The motor of a model servo drives its gear train through this pinion. Heights are from the motor's front face.

- Shaft: 1.5 mm, knurled, ending at 3.2 mm. The pinion must stay on without slipping at 4.6 mN m.
- Mating wheel: 50 teeth, module 0.3, 20° pressure angle, profile shift -0.4 module, tip diameter 15.36 mm, centres 9 mm apart, teeth from 1.3 to 2.3 mm.
- Room: 4.3 mm across, from the motor's nose at 1.0 mm to a roof at 3.5 mm.
- Ratio 5:1, up to 18,000 rpm, in grease.
- 50,000 a year.

A 5:1 ratio against 50 teeth means 10 teeth, few enough for a 20° cutter to undercut them badly. Shifting the profile outward by 0.4 module nearly removes that. It also leaves 0.52 mm of metal between the bore and the tooth roots. The tips come to 3.84 mm across, inside the 4.3 mm room.

Brass suits both steps: turning and drilling from bar, then hobbing on the bore. Tooth load is only about 3 N (4.6 mN m / 1.5 mm).

The bore is 1.45 mm and is pressed over the 1.5 mm knurl, with a small chamfer to start it. The wheel needs only 1 mm of tooth, but the pinion is 2 mm long. The extra length is grip on the shaft, and it lets the pinion overlap the wheel at both faces.

CAD program (OpenSCAD, mm):

```openscad
// Pinion. z = 0 is its end toward the motor, 1.2 mm above the motor's front face.

$fn = 96;

LEAD_IN = 0.1;
MODULE = 0.3;
PINION_TEETH = 10;
PRESSURE_ANGLE = 20;
SHIFT = 0.4;
ADDENDUM = 1;
DEPTH = 1.75;
PINION_L = 2;
PINION_BORE = 1.45;
eps = 0.01;

pitch_r = MODULE * PINION_TEETH / 2;
tip_r = MODULE * (PINION_TEETH / 2 + ADDENDUM + SHIFT);
base_r = pitch_r * cos(PRESSURE_ANGLE);
foot_r = tip_r - DEPTH * MODULE;
step = 360 / PINION_TEETH;
thickness = MODULE * (PI / 2 + 2 * SHIFT * tan(PRESSURE_ANGLE));

function polar(radius, angle) = radius * [cos(angle), sin(angle)];

function involute(angle) = tan(angle) * 180 / PI - angle;

function roll(radius) = acos(min(1, base_r / radius));  // inside the base circle the flank is radial

// Half the angle that a tooth takes up at a radius
function half(radius) =
    thickness / (2 * pitch_r) * 180 / PI + involute(PRESSURE_ANGLE) - involute(roll(radius));

// Points of the arc from a through b to c, without c
function arc(a, b, c) =
    let (
        turn = atan2(cross(b - a, c - b), (b - a) * (c - b)),
        chord = c - a,
        centre = (a + c) / 2 + [-chord.y, chord.x] / (2 * tan(turn)),
        arm = a - centre,
        n = max(3, ceil($fn * abs(2 * turn) / 360))
    )
    [for (i = [0 : n - 1])
        let (t = 2 * turn * i / n)
        centre + [arm.x * cos(t) - arm.y * sin(t), arm.x * sin(t) + arm.y * cos(t)]];

// Involute outline with a tooth toward +x. Each root is one round that runs into both flanks.
module teeth() {
    gap = step / 2 - half(foot_r);
    slope = gap + roll(foot_r);
    root_r = foot_r * (cos(gap) - sin(gap) * (1 - sin(slope)) / cos(slope));
    // A pinion's flank is two arcs
    flank = [for (part = [0, 0.1, 0.3, 0.6, 1]) foot_r + (tip_r - foot_r) * part];

    polygon([
        for (k = [0 : PINION_TEETH - 1])
            let (
                at = k * step,
                rising = [for (r = flank) polar(r, at - half(r))],
                falling = [for (i = [len(flank) - 1 : -1 : 0]) polar(flank[i], at + half(flank[i]))],
                points = concat(
                    rising,
                    [polar(tip_r, at)],
                    falling,
                    [polar(root_r, at + step / 2), polar(foot_r, at + step - half(foot_r))]
                )
            )
            for (start = [0 : 2 : len(points) - 3])
                each arc(points[start], points[start + 1], points[start + 2])
    ]);
}

// Chamfers the mouth of a hole that runs up from z = 0
module lead_in(d, size) {
    translate([0, 0, -eps])
        cylinder(h = 2 * size + eps, r1 = d / 2 + size + eps, r2 = d / 2 - size);
}

difference() {
    linear_extrude(PINION_L) teeth();
    translate([0, 0, -eps]) cylinder(h = PINION_L + 2 * eps, d = PINION_BORE);
    lead_in(PINION_BORE, LEAD_IN);
}
```
